- Job: the live contact in a lid connector. It joins a supply lead to a 4 mm plug each time the lid of a gel tank is closed.
- Datum: the mouth, on the axis; z runs into the socket.
- Plug: sprung leaves, 4.3 mm across when free, entering 12 mm. It drags with 8 N either way. Test leads with standard plugs up to 19 mm long must fit too.
- Collar: the mouth end stands on a ledge with a 4.5 mm hole, in a seat 6.6 mm across and 3 mm deep.
- Beyond the seat, soft plastic is moulded round it; stay within 8 mm diameter and 28 mm length.
- Lead: 0.75 mm² stranded copper, soldered on the axis at the far end.
- 0.2 A at 150 V DC, in damp air above salty buffer.
- 6,000 a year.

A round part with a reamed bore, at 6,000 a year, suits bar turning. I use free-cutting C360 brass, which also solders well, and gold plate it against the damp, salty air.

The bore is 4 mm, with 19 mm of full depth for the longest plug and a 0.5 mm chamfer to gather the leaves. The outside is 6.4 mm, loose in the seat by 0.1 mm a side.

Opening the lid pulls the socket onto the collar's ledge. Closing pushes it the other way, against the plastic behind its steps and in a groove 3 mm wide and 5.6 mm across. The groove's shoulder alone has 7.5 mm² of face, so 8 N gives at most about 1 MPa. The wall there is still 0.8 mm.

The tail narrows to 3.2 mm, with a solder cup 1.5 mm across and 3 mm deep for the strands. A 1.4 mm web between cup and bore keeps solder out of the contact. Overall length is 25 mm.

The model, in CadQuery:

```python
"""Socket contact."""

from math import radians, tan
import cadquery as cq

CHAMFER = 0.5
BORE_D, BORE_L, BORE_RUNOUT, DRILL_POINT = 4, 19, 0.6, 140
SOCKET_D, SOCKET_L = 6.4, 21.5
WAIST_D, ANCHOR_Z, ANCHOR_W, STEP_Z = 5.6, 7, 3, 14
TAIL_D, TAIL_END, SOLDER_D, SOLDER_L = 3.2, 25, 1.5, 3


def drill_tip(d):
    return d / 2 / tan(radians(DRILL_POINT / 2))


def socket_blank():
    """The socket's outside, which the connector body is moulded round."""
    return (
        cq.Workplane("XY")
        .circle(SOCKET_D / 2).extrude(ANCHOR_Z)
        .faces(">Z").workplane().circle(WAIST_D / 2).extrude(ANCHOR_W)
        .faces(">Z").workplane().circle(SOCKET_D / 2).extrude(STEP_Z - ANCHOR_Z - ANCHOR_W)
        .faces(">Z").workplane().circle(WAIST_D / 2).extrude(SOCKET_L - STEP_Z)
        .faces(">Z").workplane().circle(TAIL_D / 2).extrude(TAIL_END - SOCKET_L)
    )


blank, bottom, cup = socket_blank(), BORE_L + BORE_RUNOUT, TAIL_END - SOLDER_L
bore = (
    cq.Workplane("XZ")
    .polyline([(0, 0), (BORE_D / 2 + CHAMFER, 0), (BORE_D / 2, CHAMFER), (BORE_D / 2, bottom),
               (0, bottom + drill_tip(BORE_D))])
    .close()
    .revolve(360, (0, 0, 0), (0, 1, 0))
)
solder_cup = (
    cq.Workplane("XZ")
    .polyline([(0, cup - drill_tip(SOLDER_D)), (SOLDER_D / 2, cup), (SOLDER_D / 2, TAIL_END), (0, TAIL_END)])
    .close()
    .revolve(360, (0, 0, 0), (0, 1, 0))
)

result = blank.cut(bore).cut(solder_cup)
```
